We need a cover that keeps rain and dirt out of a USB-C socket on an inspection drone. Users open it by fingernail, and it must not get lost.

Datum is the middle of the recess floor, X along its length, Z outward.
- Recess: 28.3 × 13.3 mm at the floor, corners R2.6, opening slightly outward. It is shallow: at its ends the skin stands about 0.4 to 1 mm over the floor.
- Socket opening in that floor: 17.1 × 8.1 mm, corners R2, centred at X −1.
- The socket's mouth, 8.9 × 3.2 mm, ends at least 0.2 mm below the floor. Its flange closes the opening from behind, 0.82 mm below the floor at the nearest long edge.
- A 1.6 to 1.7 mm hole for a tether at X −12.3. The wall there is 1.0 to 1.4 mm thick, with free depth behind it.

It sees rain, sun and −20 to 50 °C. Each aircraft has three, so 90,000 a year.

The cover has to seal by its own squeeze, bend at every opening and hang on when open. That calls for a soft, tough plastic: injection-moulded TPU, with plug, flap and tether in one piece.

The flap is 1.5 mm thick and 28.0 × 13.0 mm at its base, which leaves about 0.15 mm a side in the recess. Under it a plug 17.3 × 8.3 mm reaches 0.7 mm into the opening, about 0.1 mm a side oversize, so it grips. The plug is hollow, 14.4 × 5.4 mm, to clear the socket's mouth and let its rim give. At 0.9 mm deep, the rim would run 0.08 mm into the socket's flange along one long edge, which could hold the flap off the floor there. At 0.7 mm it clears the flange by 0.12 mm.

A lip 6.6 mm wide overhangs one end, with a 0.6 mm gap above the flap for a fingernail. A slide forms that gap.

The tether is a 1.5 mm tail that slides in its hole. Its 2.3 mm barb squeezes through once and then catches behind the wall, after the cover has lifted about 4 mm. The barb can't be stripped from a plain bore in the mould: its square shoulder would have to squeeze from 2.3 to 1.5 mm, and a barb that did so would pull out of the wall's wider hole too. Two small slides that part along the tail form it instead.

The part in build123d (millimetres):

```python
"""Port cover. A soft plug, 0.1 a side larger than the socket opening in the recess floor, with a lip for a fingernail. It hangs on a barbed tail that slides in the wall."""

import math
from build123d import *

PORT_SIZE = (28, 13)
TETHER_AT, TETHER_D, TETHER_L = -12.3, 1.5, 7  # of the port covers
LIP = (11.3, 6.6, 2.1, 3.2)  # for a fingernail, over a port cover's rear end: root, width, underside, top
CUT = Mode.SUBTRACT


def tan(degrees):
    return math.tan(math.radians(degrees))


def flat(points, corner=0.0, at=Plane.XY):
    face = Face(Wire.make_polygon([(*p, 0) for p in points]))
    return at * (face.fillet_2d(corner, face.vertices()) if corner else face)


def rounded(x, y, z, w, l, corner):
    return flat([(x + a * w / 2, y + b * l / 2) for a, b in ((-1, -1), (1, -1), (1, 1), (-1, 1))], corner, Plane.XY.offset(z))


def ruled(*faces):
    return Solid.make_loft([f.outer_wire() for f in faces], ruled=True)


def pad(x, y, root, tip, w, l, corner=0.0, draft=1.0):
    """An upright bar with round corners, w by l at its tip, that widens toward its root."""
    grow = abs(root - tip) * tan(draft)
    return ruled(rounded(x, y, tip, w, l, corner), rounded(x, y, root, w + 2 * grow, l + 2 * grow, corner and corner + grow))


def turned(profile):
    """A profile (r, z), turned about Z."""
    return Solid.revolve(flat(profile, at=Plane.XZ), 360, Axis.Z)


r, (root, width, low, high), end = TETHER_D / 2, LIP, PORT_SIZE[0] / 2 + 1.6
with BuildPart() as cover:
    add(pad(0, 0, 0, 1.5, PORT_SIZE[0] - 0.6, PORT_SIZE[1] - 0.6, 2.2, 11))
    lip = flat([(root - 2.3, 1), (root - 1.8, high), (end - 0.3, high), (end, low + 0.2), (root, low), (root, 1)], at=Plane.XZ.offset(width / 2))
    add([Solid.extrude(lip, (0, width, 0)), pad(-1, 0, 0.5, -0.7, 17.3, 8.3, 2.1)])  # the plug ends 0.12 short of the socket's flange
    add(Pos(TETHER_AT, 0) * turned([(0, 0.5), (r, 0.5), (r, 1.6 - TETHER_L), (r + 0.4, 1.6 - TETHER_L), (r - 0.2, -TETHER_L), (0, -TETHER_L)]))
    add(pad(-1, 0, -1.2, 0, 14.4, 5.4, 1), mode=CUT)

result = cover.part
```
